A toy robot's kicking leg is a beam fixed across the face of a servo's hub. Two of these pieces hold each leg, 16 mm apart.

- Beam side: 7.8 mm thick, hole 4.9 mm, counterbored 6 mm by 0.8 mm at both faces.
- Hub side: hole 4.9 mm, counterbored 5.9 mm by 0.8 mm at the face. At 3 mm below the face it opens into a pocket 5.8 mm across and 2.9 mm deep, with the servo's case right behind it.
- The leg is pushed on and pulled off by hand, with 50 N at most.
- Stalled, the drive gives 0.5 N m; if one leg takes it all, each piece bears 31 N across.
- The yearly need is 400,000.

One end is an ordinary 8 mm snap end for the beam; the hub is only 5.9 mm deep, so the other end is 4 mm long. Legs cut into a 4 mm end alone would be too short to bend by the 0.25 mm a side that even a low lip of 5.4 mm needs in a 4.9 mm hole. So I run the short end's slit on through the collar and 2.6 mm into the long end. Its legs are then about 6.5 mm long, like those of the other end. The two slits lie crosswise, so the pin stays in one piece where they overlap.

The short lip opens in the hub's pocket, just past the 3 mm of material. The 5.8 mm collar sits half in each counterbore. Overall the pin is 11.8 mm long.

With the ordinary 5.7 mm lip, a pin takes about 25 N to go in and up to 45 N to draw. Two such pins together take 50 N to push on, but up to 90 N to pull straight off, which is 40 N too much. So the short end's lip is only 5.4 mm. Its legs bend by 0.25 mm a side instead of 0.4 mm, and its back rises by 0.3 mm instead of 0.45 mm over the same length: 45 × 0.25 / 0.4 × 0.3 / 0.45 = 19 N at most. The leg then pulls straight off with up to 38 N. The pins stay in the beam, where their 5.7 mm lips hold harder.

Nylon, injection moulded, bends without cracking. Where the two slits overlap, about 6 mm² remain, and even the full 31 N makes only about 5 MPa of shear there. Bending is what decides. If the load presses the short end's two legs together, one leg takes it all, 2.1 mm from its weakest section, whose modulus is 0.5 mm³: 31 × 2.1 / 0.5 = 130 MPa. Nylon yields at 45 to 80 MPa, so turned that way the pin is too weak.

Both pins must therefore go in with the short end's slit pointing across the beam, in line with the load, and the building instructions must show it: the collar's flat then faces along the beam. The round holes don't enforce this, and the robot's assembly still has both pins turned the weak way: I ask the leg's designer to turn them by 90° there. Both legs then take the load edge on, with 5.4 mm³ between them: about 12 MPa.

The part in build123d (millimetres):

```python
"""Short pin. The short end's slit runs on through the collar, crosswise to the other, so that its legs are as long."""

from functools import cache
from math import radians, tan
from build123d import *

PITCH = 8
DRAFT, CORE_DRAFT = 0.6, 1
SHUT_OFF = 3                            # the edges of an opening lean so far where the mould's halves shut on each other
HOLE_D = 4.9
SINK_DEPTH = 0.8
PIN_D, PIN_BORE, COLLAR_D, COLLAR_FLAT = 4.8, 3.1, 5.8, 2.45        # the collar's flat, from the axis
LIP_D, LIP_L, LIP_BACK, LIP_LEAD = 5.7, 0.9, 0.25, 0.5  # a lip is ramped both ways: about 25 N puts a pin in, and up to 45 N draws it
SHORT_LIP_D = 5.4                       # a short end's lip is lower: up to 19 N draws it, so that two let go of the hub below 50 N
SLIT_W, SLIT_L, BAND, BAND_L = 1.4, 6.6, 0.08, 1.2      # the friction band stands so far off the shank
RIDGE_D, WINDOW_W, WINDOW_L = 5.2, 0.6, 11              # a long pin's middle has a slight ridge, which gives 0.15 into a narrow window: about 25 N moves a beam over it, either way
END_PLAY = 0.1
Z = Vector(0, 0, 1)
LOW = (Align.CENTER, Align.CENTER, Align.MIN)
LEAN, CORE_LEAN, SHUT_LEAN = [tan(radians(angle)) for angle in (DRAFT, CORE_DRAFT, SHUT_OFF)]


def disc(d, at=(0, 0)):
    with BuildSketch() as s:
        with Locations(at):
            Circle(d / 2)
    return s.sketch


def drafted(sketch, z0, z1, edge=0, taper=DRAFT):
    """The sketch drawn from z0 to z1, narrowing on its way; edge rounds its far rim."""
    with BuildPart() as p:
        extrude(sketch, abs(z1 - z0), dir=Z)
        if taper:
            draft(p.faces().filter_by(lambda f: abs(f.normal_at().Z) < 0.5), Plane.XY, taper)
        if edge:
            fillet(p.edges().group_by(Axis.Z)[-1], edge)
        if z1 < z0:
            mirror(about=Plane.XY, mode=Mode.REPLACE)
    return Pos(0, 0, z0) * p.part


def straight(sketch, z0, z1):
    return drafted(sketch, z0, z1, taper=0)


def turned(*points):
    """A profile of (radius, z) revolved about z."""
    with BuildPart() as p:
        with BuildSketch(Plane.XZ):
            Polygon(*points, align=None)
        revolve(axis=Axis.Z)
    return p.part


def pin_bore(length, start=0):
    """The drafted core of a pin's end, along x."""
    return Rot(0, 90, 0) * drafted(disc(PIN_BORE + (length - start) * LEAN), length, start)


def pin_slit(length):
    with BuildSketch() as s:
        with Locations((length, 0)):
            SlotOverall(2 * SLIT_L, SLIT_W)
    return straight(s.sketch, -COLLAR_D, COLLAR_D)


def pin_window():
    with BuildSketch() as s:
        with Locations((PITCH - LIP_L / 2, 0)):
            SlotOverall(WINDOW_L, WINDOW_W)
    return straight(s.sketch, -COLLAR_D, COLLAR_D)


def lip_trim(heel, d):
    """What cuts a lip or ridge to two crescents: with its legs closed, it is as round as the hole."""
    with BuildPart() as p:
        with BuildSketch(Plane.YZ.offset(heel)):
            Circle(d)
            SlotOverall(d + END_PLAY, HOLE_D, mode=Mode.SUBTRACT)
        extrude(amount=LIP_L + SINK_DEPTH)
    return p.part


CROSSWISE = Rot(90, 0, 0)


@cache
def pin_end(length, root=0, floor=0):
    """One end of a pin, along x from the middle of its collar: a tube with a friction band, a lip on its slit tip, and a ridge where two beams meet on it."""
    r, lip, tip = PIN_D / 2, (LIP_D if length >= PITCH else SHORT_LIP_D) / 2, length - END_PLAY
    profile = [(0, root), (COLLAR_D / 2, root), (COLLAR_D / 2, SINK_DEPTH), (r, SINK_DEPTH)]
    if length >= PITCH:
        profile += [(r + up, PITCH / 2 + at * BAND_L) for up, at in ((0, -1), (BAND, -0.5), (BAND, 0.5), (0, 1))]
    if length > PITCH:
        profile += [(r, PITCH - LIP_L), (RIDGE_D / 2, PITCH - LIP_BACK), (RIDGE_D / 2, PITCH), (r, PITCH + SINK_DEPTH)]
    profile += [(r, length - LIP_L), (lip, length - LIP_L + LIP_BACK), (lip, tip - LIP_LEAD), (r - BAND, tip), (0, tip)]
    with BuildPart() as p:
        add(turned(*profile), rotation=(0, 90, 0))
        add(pin_bore(length, floor), mode=Mode.SUBTRACT)
        if length > PITCH:
            add([lip_trim(PITCH - LIP_L, RIDGE_D), pin_window()], mode=Mode.SUBTRACT)
        with Locations(Location() if length == PITCH else CROSSWISE):
            add([lip_trim(length - LIP_L, 2 * lip), pin_slit(length)], mode=Mode.SUBTRACT)
    return p.part


def pin(ahead, behind):
    """A flat on the collar keeps the gate's stub off the counterbore."""
    with BuildPart() as p:
        add(pin_end(ahead))
        add(pin_end(behind), rotation=(0, 0, 180))
        with Locations((0, 0, COLLAR_FLAT)):
            Box(2 * SINK_DEPTH, COLLAR_D, COLLAR_D, align=LOW, mode=Mode.SUBTRACT)
    return p.part


with BuildPart() as p:
    add(pin(PITCH, PITCH // 2))
    add(Rot(0, 0, 180) * CROSSWISE * pin_slit(PITCH // 2), mode=Mode.SUBTRACT)         # fitted in line with the load, across the beam

result = p.part
```
